This block joins a folding arm to a quadcopter's body; we need 8,000 a year. The datum is the arm's pivot, with x outward along the arm.

It fills the space between two plates, 4.5 mm below and 21.5 mm above. Both have 3.2 mm holes at x = -10 and -21, y = ±11; the lower also has 2.6 mm locating holes at x = -15.5, y = ±13.75. Only the upper plate is removed in service. The lower plate's 14 mm tongue reaches to x = -2.5.

The arm's knuckle is 14.95 mm wide and 4.5 mm in radius, on a 4 x 22 mm shoulder screw with an M3 lock nut. The spread arm's back rests at x = -5. A lock post, 4.95 mm across, enters 2.8 mm from above at x = -25.5 and pulls outward with 323 N. An M3 screw through the post holds it to the block and ends 13.1 mm above the pivot. Folded, a rough hand loads the pivot with 1,600 N. Three motor leads pass inward 11 mm above the pivot.

Ears, bosses and a cable way in one piece, 8,000 times a year, call for moulding. PA6-GF30 is stiff enough and cheap.

The middle stays open for the leads. Two thin-walled sides carry the screw bosses. A rounded sill ties them in front, and a bridge 8.5 mm high ties them behind and seats the lock post. An arch 13 mm wide lets the leads out below it.

Two ears, 15 mm apart, hold the knuckle. They are moulded undersize and reamed in line to 4 mm. A hexagon pocket keeps the nut from turning, and tightening draws the ears onto the knuckle, which removes side play. The screw's shoulder reaches 3 mm into the ear on the nut's side, so at 1,600 N that ear bears 800 / (4 x 3) = 67 MPa.

The removable plate gets seats for brass inserts. The fixed one gets plain 2.3 mm holes for thread-forming screws, and two 2.2 mm pegs to place the block. Most faces have 0.6 degrees of draft; the arch leans 4 degrees, as the mould halves shut on each other there.

The part in CadQuery (millimetres):

```python
"""Hinge root."""

from math import copysign, cos, radians, sqrt, tan
import cadquery as cq

HINGE_R = 101  # centre to arm hinge
LOCK_R = 75.5  # centre to lock lever's axis
DRAFT, SHUT_OFF = 0.6, 4  # moulded faces, and those at which the mould's halves shut on each other
LEAD = 0.4
BREAK = 0.3
CLEAR = {2.5: 2.8, 3: 3.2}
LOCK_NUT = {2.5: (5, 2, 2.75), 3: (5.5, 2.4, 4)}  # ISO 10511: across flats, hexagon, over all
TAPPING_PILOT = 2.3
INSERT_WALL, INSERT_L = 0.5, 4
NUT_PLAY = 0.2  # in hexagon pockets
ROOT_W, ROOT_H, ROOT_L = 30, 26, 20
STOP_X = -5  # the face that the socket bears on
EAR_R, EAR_GAP, EAR_BLEND = 4.5, 15, 2.5
ROOT_FRONT_WALL, ROOT_SIDE_WALL, ROOT_BOSS_R = 3, 2.5, 4
ROOT_SCREW_X, ROOT_SCREW_Y = (-21, -10), 11
INSERT_SEAT = 5
BOSS_CORE_D = 3.5
TAPPING_DEPTH = 9
PEG_D = 2.2
PEG_L = 1.2
BRIDGE_T, BRIDGE_H, BRIDGE_BOSS_D, ARCH_W = 4.5, 8.5, 9, 13  # carries the lever post over the motor leads
PILOT_SEAT = 3
CABLE_WAY_EDGE = 1.2
PIVOT_D = 4
PIVOT_L = 22
PIVOT_NUT_Y, PIVOT_DRAW = 11, 0.5  # the nut's seat, and how far the shoulder ends short of it
PIVOT_RECESS_D = 6.2
EAR_PLAY = 0.4
LEVER_BORE = 5
SLOPE = tan(radians(DRAFT))
LOCK_X = LOCK_R - HINGE_R
PIVOT_HEAD_Y = PIVOT_L + PIVOT_DRAW - PIVOT_NUT_Y
ROOT_TOP = ROOT_H - EAR_R
ARCH_Z = ROOT_TOP - BRIDGE_H
ROOT_SCREWS = [(x, side * ROOT_SCREW_Y) for x in ROOT_SCREW_X for side in (1, -1)]
ROOT_PEGS = [(sum(ROOT_SCREW_X) / 2, side * (ROOT_W - ROOT_SIDE_WALL) / 2) for side in (1, -1)]


def rounded(corners, inset, z):
    """A counterclockwise polygon whose corners (x, y, radius) are filleted, then set inwards, at height z."""
    points = [cq.Vector(x, y, z) for x, y, _ in corners]
    up = cq.Vector(0, 0, 1)
    arcs = []
    for i, point in enumerate(points):
        radius = corners[i][2]
        a = (point - points[i - 1]).normalized()
        b = (points[(i + 1) % len(points)] - point).normalized()
        turn = a.cross(b).z
        signed = copysign(radius, turn)  # negative in inner corners
        centre = point - a * (radius * abs(turn) / (1 + a.dot(b))) + up.cross(a) * signed
        r = signed - inset
        arcs.append((
            centre - up.cross(a) * r,
            centre + (point - centre).normalized() * abs(r),
            centre - up.cross(b) * r,
        ))
    edges = []
    for i, arc in enumerate(arcs):
        edges.append(cq.Edge.makeLine(arcs[i - 1][2], arc[0]))
        edges.append(cq.Edge.makeThreePointArc(*arc))
    return cq.Wire.assembleEdges(edges)


def drafted(corners, length):
    """A rounded polygon on XY, extruded up and narrowed by the mould's draft."""
    sections = [rounded(corners, 0, 0), rounded(corners, SLOPE * length, length)]
    return cq.Workplane(obj=cq.Solid.makeLoft(sections, True))


def ear_profile():
    """An ear from the side, blended up into the root's face."""
    r, face = EAR_R, STOP_X - EAR_PLAY
    bend = EAR_BLEND * (1 - sqrt(0.5))
    return (
        cq.Workplane("XZ", origin=(0, -EAR_GAP / 2, 0))
        .moveTo(face - ROOT_FRONT_WALL, -r)
        .lineTo(0, -r)
        .threePointArc((r, 0), (0, r))
        .lineTo(face + EAR_BLEND, r)
        .threePointArc((face + bend, r + bend), (face, r + EAR_BLEND))
        .lineTo(face, r + 2 * EAR_BLEND)
        .lineTo(face - ROOT_FRONT_WALL, r + 2 * EAR_BLEND)
        .close()
    )


def root_arch():
    """The way for the motor leads under the bridge; all its sides lean, since the mould's halves shut on them."""
    front, back, high = STOP_X - ROOT_L + BRIDGE_T, LOCK_X - BRIDGE_BOSS_D / 2 - 1, ARCH_Z + EAR_R + 1
    spread = 2 * high * tan(radians(SHUT_OFF))
    return (
        cq.Workplane(origin=((front + back) / 2, 0, ARCH_Z - high))
        .rect(front - back + spread, ARCH_W + spread)
        .extrude(high, taper=SHUT_OFF)
    )


def root_pivot_hole():
    """The pivot hole, with a recess for the screw's head and a pocket that holds its nut."""
    r, recess = PIVOT_D / 2, PIVOT_RECESS_D / 2
    hole = (
        cq.Workplane("XY")
        .polyline([
            (0, -ROOT_W / 2), (r, -ROOT_W / 2), (r, PIVOT_HEAD_Y - BREAK), (r + BREAK, PIVOT_HEAD_Y),
            (recess, PIVOT_HEAD_Y), (recess, ROOT_W), (0, ROOT_W),
        ])
        .close()
        .revolve(360, (0, 0), (0, 1))
    )
    pocket = (
        cq.Workplane("XZ", origin=(0, -PIVOT_NUT_Y, 0))
        .polygon(6, (LOCK_NUT[3][0] + NUT_PLAY) / cos(radians(30)))
        .extrude(ROOT_W)
    )
    return hole.union(pocket)


back, half = STOP_X - ROOT_L, ROOT_W / 2
(rear, front), wall, boss = ROOT_SCREW_X, half - ROOT_SIDE_WALL, ROOT_SCREW_Y - ROOT_BOSS_R
boss_round = ROOT_BOSS_R - 0.5
# the rear boss's round runs on into the bridge, up to a slanting side that the bridge covers
slant = boss - boss_round * sqrt(2)
# two sides with two screw bosses each; the motor leads run between them, where no face closes on them
side = [
    (STOP_X, half, 1), (back, half, 1), (back, slant + rear + ROOT_BOSS_R - back, 1),
    (rear + ROOT_BOSS_R, slant, boss_round), (rear + ROOT_BOSS_R, wall, 1),
    (front - ROOT_BOSS_R, wall, 1), (front - ROOT_BOSS_R, boss, boss_round), (STOP_X, boss, CABLE_WAY_EDGE),
]


def root_plan(length):
    """Both sides and the bridge between them, drafted upwards."""
    one_side = drafted(side, length)
    bridge = (
        cq.Workplane(origin=(back + BRIDGE_T / 2, 0, 0))
        .rect(BRIDGE_T, 2 * wall)
        .extrude(length, taper=DRAFT)
    )
    return bridge.union(one_side).union(one_side.mirror("XZ"))


sill = (
    cq.Workplane(origin=(STOP_X - ROOT_FRONT_WALL / 2, 0, 0))
    .rect(ROOT_FRONT_WALL, 2 * ROOT_SCREW_Y)
    .extrude(EAR_R, taper=DRAFT)
)
root = root_plan(EAR_R).union(sill).mirror("XY")
root = root.union(root_plan(ROOT_TOP))

# a rounded sill ties the sides in front, and a bridge with the lever post's boss behind
root = root.union(sill.faces(">Z").edges("|Y").fillet(CABLE_WAY_EDGE))
root = root.union(cq.Workplane(obj=cq.Solid.makeCone(
    BRIDGE_BOSS_D / 2 + SLOPE * BRIDGE_H, BRIDGE_BOSS_D / 2, BRIDGE_H, cq.Vector(LOCK_X, 0, ARCH_Z)
)))
root = root.cut(root_arch())

# two ears under the socket
ear_block = (
    cq.Workplane("XY")
    .rect(2 * (ROOT_FRONT_WALL - STOP_X), ROOT_W)
    .extrude(EAR_R + EAR_BLEND, taper=DRAFT)
)
ear = ear_block.union(ear_block.mirror("XY")).intersect(ear_profile().extrude(half))
root = root.union(ear).union(ear.mirror("XZ"))

# the ears' inner sides are square, since they grip the knuckle, and flare to lead it in
gap = EAR_GAP / 2
flare = (
    cq.Workplane("XY")
    .polyline([
        (EAR_R - 2 * LEAD, gap), (EAR_R - 2 * LEAD, -gap),
        (EAR_R + 2 * LEAD, -gap - 2 * LEAD), (EAR_R + 2 * LEAD, gap + 2 * LEAD),
    ])
    .close()
    .extrude(EAR_R, both=True)
)
root = root.cut(flare)

# two pegs for the lower plate
pegs = cq.Workplane(origin=(0, 0, -EAR_R)).pushPoints(ROOT_PEGS).circle(PEG_D / 2).extrude(-PEG_L)
root = root.union(pegs).faces("<Z").edges().chamfer(BREAK)

# each boss takes a thread-forming screw below, and an insert above, since the upper plate comes off for the wiring
core = cq.Solid.makeCone(
    BOSS_CORE_D / 2 - SLOPE * (ROOT_H - TAPPING_DEPTH), BOSS_CORE_D / 2, ROOT_H - TAPPING_DEPTH,
    cq.Vector(0, 0, TAPPING_DEPTH - EAR_R),
)
mouth, tip = (TAPPING_PILOT + SLOPE * TAPPING_DEPTH) / 2, (TAPPING_PILOT - SLOPE * TAPPING_DEPTH) / 2
pilot = cq.Solid.makeCone(mouth, tip, TAPPING_DEPTH, cq.Vector(0, 0, -EAR_R))
lead_in = cq.Solid.makeCone(CLEAR[3] / 2, tip, CLEAR[3] / 2 - tip, cq.Vector(0, 0, -EAR_R))
for x, y in ROOT_SCREWS:
    for tool in (core, pilot, lead_in):
        root = root.cut(cq.Workplane(obj=tool.translate(cq.Vector(x, y, 0))))

insert_d = 3 + 2 * INSERT_WALL
root = (
    root.copyWorkplane(cq.Workplane("XY", origin=(0, 0, ROOT_TOP)))
    .pushPoints(ROOT_SCREWS)
    .cskHole(insert_d, insert_d + 2 * BREAK, 90, INSERT_SEAT)
    # the post's pilot from above; its screw pulls an insert up against a shoulder
    .pushPoints([(LOCK_X, 0)])
    .hole(CLEAR[3], BRIDGE_H)
    .pushPoints([(LOCK_X, 0)])
    .cskHole(LEVER_BORE, LEVER_BORE + 2 * BREAK, 90, PILOT_SEAT)
    .copyWorkplane(cq.Workplane("YX", origin=(LOCK_X, 0, ARCH_Z)))
    .pushPoints([(0, 0)])
    .cskHole(insert_d, insert_d + 2 * BREAK, 90, INSERT_L)
)

result = root.cut(root_pivot_hole())
```
